A window cleaning robot shows its state with three lamps and listens to an infrared handset through holes in its white shell. Design the cover over those holes.

- It lies on the flat floor of a fan-shaped recess. Measure y outward from the recess's inner edge, x from the centre line.
- The floor is 38 mm wide at y = 0, widens by 20° on each side, and is free to y = 60. Keep 2 mm off its walls.
- Lamp holes: 4 mm across, at y = 31.6, x = -10.5, 0 and 10.5. Receiver hole: 7 mm, at y = 20.6, x = 0.
- The shell gets a pocket 0.8 mm deep to follow your outline.
- Lit lamps and infrared must pass; the holes shouldn't show when the lamps are off.
- Splashes mustn't get in.
- 50,000 a year.

One piece has to hide four holes yet pass light and infrared. Dark polycarbonate sheet that is clear to infrared does both. A flat piece needs no mould, so it is die cut and stuck down with adhesive.

The sheet is 1 mm thick, so it stands 0.2 mm above its 0.8 mm pocket. The outline is a trapezoid that widens outward with the recess, from 27 mm at y = 2.5 to 47 mm at y = 40.7, with its outer edge bowed by 5 mm. That leaves more than 8 mm of sheet beside the outer lamps and over 14 mm inside the receiver, an unbroken border for adhesive that keeps splashes out. The corners are rounded to 0.8 mm.

The model, in build123d:

```python
"""Window."""

from build123d import *

WINDOW_NEAR = 2.5
WINDOW_FAR = 40.7
WINDOW_BOW = 5
WINDOW_W0 = 13.5
WINDOW_W1 = 23.5
WINDOW_T = 1


def grown(sketch, amount):
    """An outline of lines and arcs, moved out by the amount."""
    edges = sketch.face().outer_wire().offset_2d(amount).edges()
    return Face(Wire([e if e.geom_type == GeomType.LINE else Edge.make_three_point_arc(e @ 0, e @ 0.5, e @ 1) for e in edges]))


def window_outline(more=0.0):
    with BuildSketch() as plan:
        with BuildLine():
            Polyline((-WINDOW_W1, WINDOW_FAR), (-WINDOW_W0, WINDOW_NEAR), (WINDOW_W0, WINDOW_NEAR), (WINDOW_W1, WINDOW_FAR))
            ThreePointArc((WINDOW_W1, WINDOW_FAR), (0, WINDOW_FAR + WINDOW_BOW), (-WINDOW_W1, WINDOW_FAR))
        make_face()
        fillet(plan.vertices(), 0.8)
    return grown(plan.sketch, more) if more else plan.sketch


with BuildPart() as window:
    extrude(window_outline(), amount=WINDOW_T, dir=(0, 0, 1))

result = window.part
```
